Under the removable deck of a vacuum lifter, one part closes the welded housing's top and gives a gasket its seat. From the housing's centre, with Y toward the operator, it spans between slopes at x ±92.5, a wall at y -123 and a frame at y 119. A 150 x 100 reservoir tube with a 3 mm wall, centred at y -12, is welded beneath it and must stay open upward; it runs at 0.8 bar below atmosphere. Twelve M5 screws hold the deck, at (±81, ±27), (±81, ±87) and (±44, ±78). A lamp's M12 nut, 18 across flats, sits under the deck at y 60, and a fitting with a 17 mm hexagon at y -99 is tightened from above, where no spanner reaches its underside. Yearly need: 400.

This plate must stay flat under a gasket and hold twelve threads, so I use 6 mm S235, laser cut to 185 x 242. M5 screws then bite directly into the plate. Their holes are drilled and tapped after welding, when the heat has done its pulling.

The reservoir's mouth is 132 x 82. That leaves a 6 mm ledge inside the tube's wall, so the gasket's seat starts well clear of the weld underneath, while the mouth remains wide open for air and for cleaning.

A 30 mm hole gives the lamp's nut room. At y -99 the opening is a hexagon 17.4 across flats instead of a round hole: it grips the fitting's 17 mm hexagon with 0.4 mm of play and acts as the missing spanner while the socket is screwed down from above.

The model, in build123d:

```python
"""Top plate."""

import math
from build123d import *

THIN, MEDIUM, THICK = 2, 3, 6  # steel gauges
FITTING_AF = 17
HALF_LENGTH = 210
HALF_WIDTH = 125
SHOULDER = 193
WALL_TOP = 379
SLOPE = 58.5
TANK_Y = -12
TANK_MOUTH = (132, 82)
DECK_SCREWS = [(sx * x, sy * y) for x, y in ((81, 27), (81, 87), (44, 78)) for sx in (-1, 1) for sy in (-1, 1)]
LAMP_Y = 60
VALVE_IN_Y = -99
FEED_PLAY = 0.4
SIN, COS, TAN = (f(math.radians(SLOPE)) for f in (math.sin, math.cos, math.tan))


def slope_x(z, inset=0):
    """Half the housing's length at height z, inset from the outer face of the slopes."""
    return HALF_LENGTH - (z - SHOULDER) / TAN - inset / SIN


def deck_openings():
    """What the top plate and its gasket leave open: the reservoir and the lamp's nut."""
    with BuildSketch(mode=Mode.PRIVATE) as sketch:
        with Locations((0, TANK_Y)):
            RectangleRounded(*TANK_MOUTH, 8)
        with Locations((0, LAMP_Y)):
            Circle(15)
    return sketch.sketch


with BuildPart() as part:
    with BuildSketch():
        with Locations((0, THIN - HALF_WIDTH)):
            Rectangle(2 * slope_x(WALL_TOP, MEDIUM), 2 * HALF_WIDTH - THIN - THICK, align=(Align.CENTER, Align.MIN))
        add(deck_openings(), mode=Mode.SUBTRACT)
        with Locations((0, VALVE_IN_Y)):  # holds the feed elbow's hexagon while the feed socket is tightened from above
            RegularPolygon((FITTING_AF + FEED_PLAY) / 2, 6, major_radius=False, mode=Mode.SUBTRACT)
    extrude(amount=THICK)
    with Locations(DECK_SCREWS):
        Hole(5 / 2)  # M5

result = part.part
```
